Job: carry the force of an air cylinder's piston out to a clevis, 2.8 kN pushing and 2.5 kN pulling, over 204 mm of travel.

Positions are from the cylinder's mounting face, with the rod drawn in. The piston's seat for this rod is 256.5 mm behind that face. The piston is 17.7 mm thick there and tapped 7/16-20 right through, with a mouth countersunk to 11.3 mm. It lies flat on the cap, so nothing may stick out of its back. It is tightened to 30 N·m against the rod. The clevis seats 15.9 mm in front of the face and takes 19 mm of 7/16-20 thread. Fitters hold the rod with a 1/2 in spanner.

Between the two, the rod slides in a 15.9 mm bronze bore with seals for 5/8 in, whose nose ends 6.35 mm in front of the face. Dust and chips settle on it. 2,000 a year.

The seals set the diameter. C45 bar is turned and threaded at both ends, milled for the flats, ground to 15.82 mm, then hard chromed to 15.86 and polished, so that it runs with about 0.04 mm of play and resists chips.

The shoulders are 256.5 + 15.9 = 272.4 mm apart. Behind the rear one, a threaded end 17.5 mm long stops just inside the piston's back.

Both threads have a 9.4 mm relief, so piston and clevis seat on the shoulders and not on a thread run-out. The R0.6 fillet there reaches 10.6 mm, inside the piston's countersink. Tightening gives 30 / (0.2 x 0.0111) = 13.5 kN, or 195 MPa in the relief.

The 12.7 mm flats sit on a neck of 15.06 mm, 7.4 mm long. With its lead-in, the neck begins 1 mm outside the bronze nose, so flats and spanner marks never reach the seals. The lead-in spreads the seals gently at assembly.

CAD program (CadQuery, mm):

```python
"""Piston rod. The shoulder that the piston screws against lies on z = 0."""

from math import radians, tan
import cadquery as cq

INCH = 25.4
STROKE = 8 * INCH
TRAVEL = STROKE + 0.5  # stop to stop, so that tolerances never shorten the stroke
EDGE = 0.4  # edge break
LEAD_L = 1.1  # length of the lead-in chamfers for the seals
TUBE_L = STROKE + 1.125 * INCH
HEAD_T = 1.5 * INCH
CAP_T = INCH
SPIGOT_L = 5.2
FLANGE_T = 0.375 * INCH
PISTON_L = TUBE_L - TRAVEL - 2 * SPIGOT_L
ROD_D = 15.82  # as ground, under 20 microns of chrome
ROD_THREAD_D = 7 / 16 * INCH
ROD_END_L = 0.75 * INCH
ROD_CHAMFER = 1
ROD_PROUD = 0.625 * INCH  # flange face to the shoulder, drawn in
NECK_D = 15.06
NECK_L = 7.4
FLATS_AF = 0.5 * INCH
FLATS_L = 7
STUB_L = 17.5  # screws into the piston and ends just inside its back
RELIEF_D = 9.4  # short thread relief after DIN 76-B, so that piston and clevis seat on their shoulders
RELIEF_FLAT = 1.5
RELIEF_R = 0.6
RELIEF_W = RELIEF_FLAT + (ROD_THREAD_D - RELIEF_D) / 2 / tan(radians(30))
HEAD_X = CAP_T + TUBE_L
FLANGE_X = HEAD_X + HEAD_T
PISTON_X = CAP_T + SPIGOT_L
ROD_X = PISTON_X + PISTON_L
ROD_L = FLANGE_X + FLANGE_T + ROD_PROUD - ROD_X  # between its shoulders
ROD_TIP = ROD_L + ROD_END_L


def half_section(*points):
    """A sketch to revolve about z, from (diameter, z) corners."""
    return cq.Workplane("XZ").polyline([(d / 2, z) for d, z in points]).close()


def rims(piece, d):
    """The circular edges of one diameter, lowest first."""
    circles = piece.edges("%CIRCLE").filter(lambda e: abs(2 * e.radius() - d) < 0.001)
    return sorted(circles.vals(), key=lambda e: e.Center().z)


neck = ROD_L - NECK_L
outline = half_section(
    (0, -STUB_L), (ROD_THREAD_D, -STUB_L), (ROD_THREAD_D, -RELIEF_W), (RELIEF_D, -RELIEF_FLAT), (RELIEF_D, 0),
    (ROD_D, 0), (ROD_D, neck - LEAD_L), (NECK_D, neck), (NECK_D, ROD_L), (RELIEF_D, ROD_L),
    (RELIEF_D, ROD_L + RELIEF_FLAT), (ROD_THREAD_D, ROD_L + RELIEF_W), (ROD_THREAD_D, ROD_TIP), (0, ROD_TIP))
rod = outline.revolve(360, (0, 0), (0, 1))
rod = rod.faces("<Z or >Z").edges().chamfer(ROD_CHAMFER)
rod = rod.newObject([rims(rod, ROD_D)[0], rims(rod, NECK_D)[-1]]).chamfer(EDGE)
rod = rod.newObject(rims(rod, RELIEF_D)[1:3]).fillet(RELIEF_R)

flats = (
    cq.Workplane("XY", origin=(0, 0, ROD_L))
    .pushPoints([(0, -FLATS_AF), (0, FLATS_AF)])
    .rect(ROD_D, FLATS_AF)
    .extrude(-FLATS_L)
)
result = rod.cut(flats)
```
